- Needed: 400 a year, two under each sheet-steel tray that juts from the front of a machine bed.
- Job: to stop the tray from sagging when someone leans on its front edge. Allow 150 N for each rib.
- Datum: the inner corner where the tray's underside meets its mounting flange. The tray runs 460 mm forward from there, the flange 86 mm down.
- That corner has an inside bend radius of 1.9 mm. Tray and flange are 1.9 mm DC01.
- M8 bolt heads, 13 mm across, sit on the flange 23 mm to one side of the rib's middle plane. A key must reach them.
- Coolant may drip on it. It is painted together with the tray.

The load acts at the tray's front, so bending grows toward the flange. The rib's depth follows it: a flat gusset, 86 mm deep at the flange and 5 mm at its nose, 448 mm long. At full depth the foot presses on the flange with about 150 x 460 / 86 = 800 N.

I cut it from 1.9 mm DC01, the tray's own gauge, so that both edges of a weld heat alike. It has no flange of its own; one would come nearer the bolt heads and need a bend. The flat plate leaves about 15 mm beside them for a key.

A 5 mm corner is cut off where tray and flange meet, so the rib clears the bend radius and sits flat on both. It is laser-cut, welded to the tray and powder-coated with it.

CAD program (CadQuery, mm):

```python
"""Apron rib. x = 0 is its middle plane, -y points forward and z up.
The datum, the inner corner of tray and flange, lies at y = -1.9, z = -20."""

import cadquery as cq

STOUT = 1.9
APRON_FLOOR = -20
APRON_FOOT = -106
FRONT_APRON = 470

result = (
    cq.Workplane("YZ")
    .polyline([
        (-STOUT, APRON_FOOT),
        (-STOUT, APRON_FLOOR - 5),
        (-STOUT - 5, APRON_FLOOR),
        (20 - FRONT_APRON, APRON_FLOOR),
        (20 - FRONT_APRON, APRON_FLOOR - 5),
    ])
    .close()
    .extrude(STOUT / 2, both=True)
)
```
